- One-way valve in the tail of a pool cleaner: shut while the pump sucks, open when the machine is lifted out.
- Measured from a row of four pegs, 3.4 mm thick and 3.5 mm long, at x ±16 and ±48.
- Four openings to close, each 26 wide and 23 high, centred at x ±15 and ±45. They begin 10 mm below the pegs and end 33 mm below.
- The flat seat leans 2 degrees, its foot outward.
- The recess is 132 mm wide and reaches 6.2 mm above the pegs and 55 mm below.
- A fixed bar ends about 0.1 mm off the outer face, 3.3 to 4.8 mm above the pegs.
- Suction of 0.05 bar holds it shut; draining water swings it 22 degrees.
- Chlorinated or salt water. 40,000 a year.

A flat rubber sheet can be valve, hinge and seal at once. I cut it from 1.5 mm EPDM, which stands pool chemicals, on a steel-rule die.

The sheet is 126 × 42.5 mm. It laps the outer openings by 5 mm at the sides and 4 mm at the foot, and leaves 3 mm free to each side of the recess. Suction presses it on each opening with 26 × 23 mm × 0.005 N/mm² = 3 N. Without suction its own weight lays it on the leaning seat.

The holes are 3.1 mm for 3.4 mm pegs, so the rubber grips them during assembly. The sheet runs 5.5 mm above the pegs, where the bar can hold it. Below them the 10 mm before the openings gives it length to bend. Corners have 3 mm radii.

The model, in FreeCAD:

```python
"""Drain flap. Shuts the drain slots while the pump sucks, and lets the water out when the cleaner is lifted."""

import FreeCAD as App
import Part
from FreeCAD import Vector

DRAIN_FLAP, DRAIN_PEGS = [(-63, -37, 3), (63, -37, 3), (63, 5.5, 3), (-63, 5.5, 3)], (-48, -16, 16, 48)
FLAP_HOLE = 3.1
FLAP_THICK = 1.5

shape = DRAIN_FLAP
pegs = DRAIN_PEGS

left, front, radius = shape[0]
right, back, _ = shape[2]

flap = Part.makeBox(right - left, back - front, FLAP_THICK, Vector(left, front, 0))
flap = flap.makeFillet(radius, [e for e in flap.Edges if e.BoundBox.ZLength > FLAP_THICK / 2])

for x in pegs:
    flap = flap.cut(Part.makeCylinder(FLAP_HOLE / 2, FLAP_THICK + 2, Vector(x, 0, -1)))

result = flap
Part.show(result)
```
